Halfway through a servo's gear train, a compound gear on a fixed 0.8 mm pin is driven 4:1 by an 11-tooth nylon pinion (module 0.24, 20 degrees, shift +0.45) and drives a 35-tooth wheel (module 0.3, 25 degrees, shift −0.3) at 3.89:1, both on one axis 6.6 mm away. From this gear's lower face, the driving pinion's teeth reach from −0.4 to 1.6 mm and the driven wheel lies from 1.6 to 3.7 mm; the pin's boss, 2.6 mm across, rises to 0.6 mm and carries the gear, and a fixed face above is at 4.1 mm. At stall it passes 22 N mm, it runs greased at about 830 rpm in damp and dry weather, and the yearly need is 200,000.

Stall puts 22 / 1.35 = 16 N on the small pinion's teeth, so the gear is moulded in nylon with 30% glass. The ratios give 44 teeth on the wheel and 9 on the pinion, which is shifted out by 0.3 module for thicker roots.

The wheel is 1.2 mm thick, and 0.4 mm below the driven wheel. Its underside is recessed by 0.6 mm over the boss, with 0.2 mm of room all round, and the 0.6 mm left above the boss carries the gear. The pinion runs up to 3.9 mm, which leaves 0.2 mm of float.

The bore has 0.05 mm of play on the pin, and 0.65 mm of wall under the pinion's teeth. The wheel's teeth are thinned by 0.2 module, since its nylon mate swells in damp. Three gates on the wheel put the weld lines in the middle of pinion teeth, away from the loaded roots.

The model, in CadQuery:

```python
"""Second gear."""

from math import acos, cos, degrees, radians, sin, tan
import cadquery as cq


class Gear:
    def __init__(self, teeth, module, pressure_angle, shift, addendum, dedendum, backlash):
        self.teeth = teeth
        self.module = module
        self.pressure_angle = pressure_angle
        self.shift = shift
        self.addendum = addendum
        self.dedendum = dedendum
        self.backlash = backlash


WHEEL_2 = Gear(44, 0.24, 20, -0.45, 0.95, 1.25, 0.2)
PINION_2 = Gear(9, 0.3, 25, 0.3, 0.95, 1.2, 0)
PINION_ROOT_ROUND, WHEEL_ROOT_ROUND = 0.2, 0.45
FACE_2 = 1.2
FACE_3 = 2.1
GATES, GATE_D, VESTIGE_H, GATE_WELL_D, GATE_WELL_DEPTH = 3, 0.6, 0.2, 1.3, 0.3
GATE_RING_R = 2.8
END_FLOAT = 0.2
FACE_GAP = 2 * END_FLOAT
END_BOSS_TOP = 20.5
WEB_T = 0.6
GEAR_2_Z = END_BOSS_TOP + WEB_T - FACE_2
GEAR_3_Z = GEAR_2_Z + FACE_2 + FACE_GAP
GEAR_2_TOP = GEAR_3_Z + FACE_3 + END_FLOAT
END_BOSS_D = 2.6
SHUT_OFF = 2
RECESS_GAP = 0.2
END_PIN_D = 0.8
GEAR_PLAY = 0.05  # of a gear that runs on its pin
LEAD_IN = 0.15


def polar(r, angle):
    return r * cos(radians(angle)), r * sin(radians(angle))


def lean(height, angle):
    return height * tan(radians(angle))


def tip_radius(gear):
    return gear.module * (gear.teeth / 2 + gear.addendum + gear.shift)


def gear_outline(gear, z, mate):
    """Involute teeth with round roots. Toward its mate, at that angle, a pinion has a tooth and a wheel a gap."""
    pitch_r, alpha, step = gear.module * gear.teeth / 2, radians(gear.pressure_angle), 360 / gear.teeth
    base_r, tip_r, root_r = pitch_r * cos(alpha), tip_radius(gear), pitch_r - gear.module * (gear.dedendum - gear.shift)
    root_round, first = (WHEEL_ROOT_ROUND, mate + step / 2) if gear.shift < 0 else (PINION_ROOT_ROUND, mate)
    foot_r = root_r + root_round * gear.module
    start_r = max(base_r, foot_r)
    thinned = (2 * gear.shift * tan(alpha) - gear.backlash) / gear.teeth

    def half_tooth(r):
        roll = acos(min(base_r / r, 1))
        return step / 4 + degrees(thinned + tan(alpha) - alpha - tan(roll) + roll)

    flank_r = (start_r + tip_r) / 2
    foot, flank, tip = half_tooth(start_r), half_tooth(flank_r), half_tooth(tip_r)
    outline = cq.Workplane("XY", origin=(0, 0, z)).moveTo(*polar(foot_r, first - foot))
    for k in range(gear.teeth):
        mid = first + k * step
        if start_r > foot_r:
            outline = outline.lineTo(*polar(start_r, mid - foot))
        outline = (
            outline.threePointArc(polar(flank_r, mid - flank), polar(tip_r, mid - tip))
            .threePointArc(polar(tip_r, mid), polar(tip_r, mid + tip))
            .threePointArc(polar(flank_r, mid + flank), polar(start_r, mid + foot))
        )
        if start_r > foot_r:
            outline = outline.lineTo(*polar(foot_r, mid + foot))
        outline = outline.threePointArc(polar(root_r, mid + step / 2), polar(foot_r, mid + step - foot))
    return outline.close()


def gate_places(r=GATE_RING_R, count=GATES):
    """A ring of gates. Three of them put the weld lines of a nine-tooth pinion in the middle of teeth, clear of the roots."""
    return [polar(r, 180 + 360 * k / count) for k in range(count)]


def gate_well():
    """A conical well with the gate's vestige standing in it."""
    vestige_z = GATE_WELL_DEPTH - VESTIGE_H
    return (
        cq.Workplane("XZ")
        .polyline([
            (0, 0),
            (GATE_WELL_D / 2, 0),
            (GATE_WELL_D / 2 - GATE_WELL_DEPTH / 2, GATE_WELL_DEPTH),
            (GATE_D / 2, GATE_WELL_DEPTH),
            (GATE_D / 2, vestige_z),
            (0, vestige_z),
        ])
        .close()
        .revolve(360, (0, 0), (0, 1))
    )


hollow, height, hollow_r = END_BOSS_TOP - GEAR_2_Z, GEAR_2_TOP - GEAR_2_Z, END_BOSS_D / 2 + RECESS_GAP
bore_r = (END_PIN_D + GEAR_PLAY) / 2

# Hollow for the end boss, and the bore with a lead-in at its lower mouth
bore = (
    cq.Workplane("XZ")
    .polyline([
        (0, 0),
        (hollow_r + lean(hollow, SHUT_OFF), 0),
        (hollow_r, hollow),
        (bore_r + LEAD_IN, hollow),
        (bore_r, hollow + LEAD_IN),
        (bore_r, height),
        (0, height),
    ])
    .close()
    .revolve(360, (0, 0), (0, 1))
)

gear = (
    gear_outline(WHEEL_2, 0, 0)
    .extrude(FACE_2)
    .union(gear_outline(PINION_2, FACE_2, 0).extrude(height - FACE_2))
    .cut(bore)
)
for x, y in gate_places():
    gear = gear.cut(gate_well().translate((x, y, 0)))

result = gear
```
